Customers bolt their own tools to this last piece of a small robot arm, so its outer face must follow ISO 9409-1-31.5-4-M5: a 40 h8 pilot, a 20 H7 bore at least 6 mm deep, and, on a 31.5 mm circle, four M5 threads and one 5 H7 pin hole. Behind it is a reducer's output with a 7 mm centring spigot, 2.5 mm long, and six M3 threads on a 13 mm circle; a fixed collar of 41 mm bore surrounds the first 6 mm. Tilting and turning moments reach 11 N m, tools are changed often, and 1,500 are made a year.

Repeated tool changes wear threads and fits, so I choose C45 over aluminium, turned and blackened. Pilot and bore are turned from the tool side in one go, to the middle of their tolerance bands.

The six M3 screws have to hide inside the 20 mm bore. On their 13 mm circle the 5.5 mm heads reach 9.25 mm radius, which just fits. The height follows: 3 mm of floor under the heads, 3 mm of head and the standard's 6 mm of free bore make 12 mm. A 7 mm hole in the floor takes the spigot.

The M5 threads are 8 mm deep and the pin hole 7 mm, both blind. They leave 1.75 mm to the outside, which the standard's own sizes fix.

Tilting at 11 N m adds 4 × 11 / (6 × 0.013) = 560 N to the worst screw. Turning at 11 N m needs 280 N of friction at each, so with a friction of 0.15 they must clamp with about 1.9 kN.

CAD program (CadQuery, mm):

```python
"""Tool flange."""

import cadquery as cq

PITCH = {3: 0.5, 4: 0.7, 5: 0.8, 6: 1, 8: 1.25}
CLEAR = {3: 3.4, 4: 4.5, 5: 5.5, 6: 6.6}
LEAD_IN = 0.5
REAM_STOCK = 0.2
OUTPUT_CIRCLE, OUTPUT_SCREWS = 13, 6
SMALL_SPIGOT = 7
FLANGE_PILOT, FLANGE_BORE, FLANGE_CIRCLE, FLANGE_PIN, FLANGE_THICK, FLANGE_FLOOR = 40, 20, 31.5, 5, 12, 3
EDGE_BREAK = 0.4
TOOL_SCREW, THREAD_DEPTH, PIN_DEPTH = 5, 8, 7

smallest = cq.selectors.RadiusNthSelector(0)
largest = cq.selectors.RadiusNthSelector(-1)

# The pilot is h8, the bore and the pin hole H7.
piece = (
    cq.Workplane("XY")
    .circle(FLANGE_PILOT / 2)
    .extrude(-FLANGE_THICK)
    .cut(cq.Workplane("XY").circle(FLANGE_BORE / 2).extrude(FLANGE_FLOOR - FLANGE_THICK))
    .cut(cq.Workplane("XY").circle(SMALL_SPIGOT / 2).extrude(-FLANGE_THICK))
)

# square outside corners broken
piece = piece.edges(smallest).chamfer(EDGE_BREAK)
piece = piece.edges(largest).chamfer(EDGE_BREAK)
piece = piece.faces(">Z").edges(smallest).chamfer(EDGE_BREAK)

top = piece.faces(">Z").workplane(origin=(0, 0, 0))

# tool threads
pitch = PITCH[TOOL_SCREW]
piece = (
    top.polarArray(FLANGE_CIRCLE / 2, 45, 360, 4)
    .hole(TOOL_SCREW - pitch, THREAD_DEPTH + 2 * pitch)
    .faces(">Z").workplane(origin=(0, 0, 0))
    .polarArray(FLANGE_CIRCLE / 2, 45, 360, 4)
    .hole(TOOL_SCREW, THREAD_DEPTH)
)

# tool pin hole
piece = (
    piece.faces(">Z").workplane(origin=(0, 0, 0))
    .pushPoints([(FLANGE_CIRCLE / 2, 0)])
    .hole(FLANGE_PIN - REAM_STOCK, PIN_DEPTH + 0.6)
    .faces(">Z").workplane(origin=(0, 0, 0))
    .pushPoints([(FLANGE_CIRCLE / 2, 0)])
    .cskHole(FLANGE_PIN, FLANGE_PIN + 2 * LEAD_IN, 90, PIN_DEPTH)
)

# output screw holes
result = (
    piece.faces(">Z").workplane(origin=(0, 0, 0))
    .polarArray(OUTPUT_CIRCLE / 2, 0, 360, OUTPUT_SCREWS)
    .hole(CLEAR[3])
)
```
